A game controller has a strip of small controls, and this part frames them. Datum: the strip's centre, at the case's top surface.

It fills a 180 x 27 mm window in the 2.5 mm case top, from below. A circuit board of 173 x 49 mm, centred at (0, 1.5), is screwed up beneath, its face at -10.5 mm and 1.6 mm thick; the screw bosses start 16 mm from the centreline. Two 2.5 mm holes in it, at (-78, 13.9) and (-37, -13.9), are there for lining up.

Five round keys, 12 mm, stand at x = -5.5, 14.5, 34.5, 54.5 and 74.5, y = -2. Their 14 mm flanges rest at -4.05 mm and must be kept in. A 2.8 mm lens is at (-19, -2). Slider knobs, 4.4 x 3 mm, have the middle of their travel at (-78, -1), (-57.5, 3.5) and (-37, 3.5) and must stop after 2, 4 and 2 mm along x.

The controls should sit in a recess. 50,000 a year.

An ABS tray does all of it in one moulding. Its upper part fits the window with 0.2 mm a side; below that it steps out 1.8 mm beyond the window's edge, so it can't come out upward. Walls about 1.2 mm thick run down to the level of the board's face. The long ones land on the board, which clamps the tray against the case without screws of its own; the end walls stand 4 mm beyond the board's ends and carry nothing.

The face is sunk 2.2 mm and is 1.5 mm thick, which puts its underside at -3.7 mm, 0.35 mm above the key flanges. Key holes are 12.4 mm and the lens hole 3 mm.

Each slider slot is as long as the knob plus its travel, so the slot's ends are the stops.

Two 2.4 mm dowels grow out of the long walls and pass through the board with pointed ends. They line the board's switches up with the slots. The tool parts at the step, with the gate in the middle of one long side.

CAD program (CadQuery, mm):

```python
"""Function panel."""

from math import radians, tan
import cadquery as cq

WALL = 2.5
DRAFT = 1.5
FINE = 0.5
STRIP_L = 180
STRIP_W = 27
STRIP_DEEP = 2.2
KEY_D = 12
KEY_PITCH = 20
KEY_Y = -2
KEYS = [(-5.5 + k * KEY_PITCH, KEY_Y) for k in range(5)]  # the last is the home key
SLIDERS = [(-78, -1, 2), (-57.5, 3.5, 4), (-37, 3.5, 2)]  # x, y and travel
KNOB_L, KNOB_W, LAMP, LAMP_D = 4.4, 3, (-19, KEY_Y), 2.8
STRIP_UNDER = -3.7
STRIP_BOARD = -10.5
BOARD_T = 1.6
DOWELS = [(-78, 13.9), (-37, -13.9)]
DOWEL_D = 2.4


def lean(height, angle=FINE):
    return abs(height) * tan(radians(angle))


def rectangle(length, width, r):
    return cq.Sketch().rect(length, width).vertices().fillet(r)


def block(length, width, z0, z1, taper, r):
    """A rectangle with corners of radius r, extruded from z0 to z1 and narrowing on the way by taper."""
    plane = cq.Plane(origin=(0, 0, z0), xDir=(1, 0, 0), normal=(0, 0, z1 - z0))
    return cq.Workplane(plane).placeSketch(rectangle(length, width, r)).extrude(abs(z1 - z0), taper=taper)


tray = (
    block(STRIP_L - 0.4, STRIP_W - 0.4, -WALL, 0, DRAFT, 0.6)
    .union(block(STRIP_L + 3.6, STRIP_W + 3.6, -WALL, STRIP_BOARD, FINE, 2))
    .cut(block(STRIP_L + 1, STRIP_W + 1, STRIP_UNDER, STRIP_BOARD, -FINE, 0.7))
    .cut(block(STRIP_L - 3.2, STRIP_W - 3.2, -STRIP_DEEP, 0, -5, 0.5))
    .cut(cq.Workplane("XY").pushPoints(KEYS).circle((KEY_D + 0.4) / 2).extrude(STRIP_UNDER))
    .cut(cq.Workplane("XY").pushPoints([LAMP]).circle((LAMP_D + 0.2) / 2).extrude(STRIP_UNDER))
)
for x, y, travel in SLIDERS:
    slot = rectangle(KNOB_L + travel, KNOB_W + 0.4, 0.3)  # its ends stop the slider at the switch's detents
    tray = tray.cut(cq.Workplane("XY", origin=(x, y, 0)).placeSketch(slot).extrude(STRIP_UNDER))

shoulder = STRIP_BOARD - BOARD_T - 1
tip = STRIP_BOARD - BOARD_T - 2.5
dowel = (
    cq.Workplane("XZ")
    .polyline([
        (0, tip),
        (DOWEL_D / 2 - lean(tip - shoulder, 25), tip),
        (DOWEL_D / 2, shoulder),
        (DOWEL_D / 2 + lean(STRIP_UNDER - shoulder), STRIP_UNDER),
        (0, STRIP_UNDER),
    ])
    .close()
    .revolve(360, (0, 0, 0), (0, 1, 0))
)
for x, y in DOWELS:
    tray = tray.union(dowel.translate((x, y, 0)))

result = tray
```
